- Stands between the cab and the load of a toy lorry, and steadies the front of the load bed, which rests on a narrow beam.
- Datum: the corner where the cab's flat rear face meets the beam's top, on the centre line.
- Cab: 18 mm wide with eased edges, 47.5 mm high; this part is fixed to it.
- Beam: 18 mm wide, painted, running rearwards below the datum. The corner at the datum is filled to a 4.5 mm radius.
- Bed: beech, grain lengthwise, 52 mm wide and 11.5 mm thick, lying on the beam. Its front end stops 5.5 mm behind the cab.
- Blocks, stacked to 49 mm up, turn as close as 10.8 mm behind the cab.
- Pull: 67 N in any direction, anywhere on it.
- Height limit: 67 mm above the datum.
- 5,000 a year, for indoor use.

The blocks leave 10.8 mm behind the cab, so the plate is 10.5 mm thick. It is beech, routed from planed strip and varnished, and glued to the cab.

A groove across the rear face, 5 mm deep and 11.6 mm high, houses the bed and leaves 5.5 mm of wood in front of it. A 6.5 mm lip continues below. The grain is upright, so the plate's 52 mm width swells with the bed's.

The foot is notched to straddle the beam: 18.6 mm wide for clearance on the paint, and 12 mm high. That takes it 5.5 mm above the beam, past the 4.5 mm corner radius.

At 62 mm high, it tops the stacked blocks by 6.5 mm. A 67 N pull at a top corner puts about 2 MPa on the edge of the 14 × 38 mm glue face, before the bed helps; this is to be tested.

Edges are rounded to 2 mm, but on the grooved face the rounding runs out 1 mm above the groove to keep the joint square.

CAD program (FreeCAD, mm):

```python
"""Headboard. Lies on the face that meets the cab, y up from its foot."""

import math

import FreeCAD as App
import Part
from FreeCAD import Vector

GLUE_PLAY = 0.1  # in a glued seat or housing
CHASSIS_T = 18
BED_W = 52
BED_T = 11.5
BOARD_EDGE_R = 2
HEAD_H, HEAD_T, HEAD_CORNER_R = 62, 10.5, 6
HEAD_LIP = 6.5  # below the bed
GROOVE_DEPTH = 5  # the bed is pushed home against its floor
NOTCH_R, NOTCH_PLAY, NOTCH_H = 4.5, 0.6, 12  # the notch straddles the painted beam and its corner at the cab
SHOULDER = 7  # the eased edges stop this far from the housed joint
PILOT_R = 8  # they run out on the curve of the cutter's pilot
GROOVE_W = BED_T + GLUE_PLAY
NOTCH_W = CHASSIS_T + NOTCH_PLAY
HEAD_EASE_Y = HEAD_LIP + GROOVE_W + SHOULDER


def upright_edges(shape):
    return [e for e in shape.Edges if e.BoundBox.ZLength > 1]


def run_out():
    """The hollow in which an eased edge ends: about z, under a face at z = 0."""
    r = BOARD_EDGE_R
    mid = r * math.sqrt(0.5)
    rim = Vector(PILOT_R + r, 0, 0)
    floor = Vector(PILOT_R, 0, -r)
    sides = Part.makePolygon([rim, Vector(0, 0, 0), Vector(0, 0, -r), floor])
    curve = Part.Arc(floor, Vector(PILOT_R + r - mid, 0, mid - r), rim).toShape()
    profile = Part.Face(Part.Wire(sides.Edges + [curve]))
    return profile.revolve(Vector(0, 0, 0), Vector(0, 0, 1), 360)


head = Part.makeBox(BED_W, HEAD_H, HEAD_T, Vector(-BED_W / 2, 0, 0))
head = head.makeFillet(HEAD_CORNER_R, upright_edges(head))
head = head.makeFillet(BOARD_EDGE_R, [e for e in head.Edges if e.BoundBox.ZLength < 1])

# square shoulders on the grooved face
shoulders = Part.makeBox(
    BED_W, HEAD_EASE_Y, BOARD_EDGE_R, Vector(-BED_W / 2, 0, HEAD_T - BOARD_EDGE_R)
)
shoulders = shoulders.makeFillet(
    HEAD_CORNER_R, [e for e in upright_edges(shoulders) if e.CenterOfMass.y < 1]
)
head = head.fuse(shoulders).removeSplitter()
for x in (-BED_W / 2 - PILOT_R, BED_W / 2 + PILOT_R):
    head = head.cut(run_out().translated(Vector(x, HEAD_EASE_Y, HEAD_T)))

# groove for the bed
groove = Part.makeBox(
    BED_W, GROOVE_W, GROOVE_DEPTH, Vector(-BED_W / 2, HEAD_LIP, HEAD_T - GROOVE_DEPTH)
)

# notch over the beam
notch = Part.makeBox(NOTCH_W, 2 * NOTCH_H, HEAD_T, Vector(-NOTCH_W / 2, -NOTCH_H, 0))
notch = notch.makeFillet(NOTCH_R, upright_edges(notch))

result = head.cut(groove).cut(notch).removeSplitter()
Part.show(result)
```
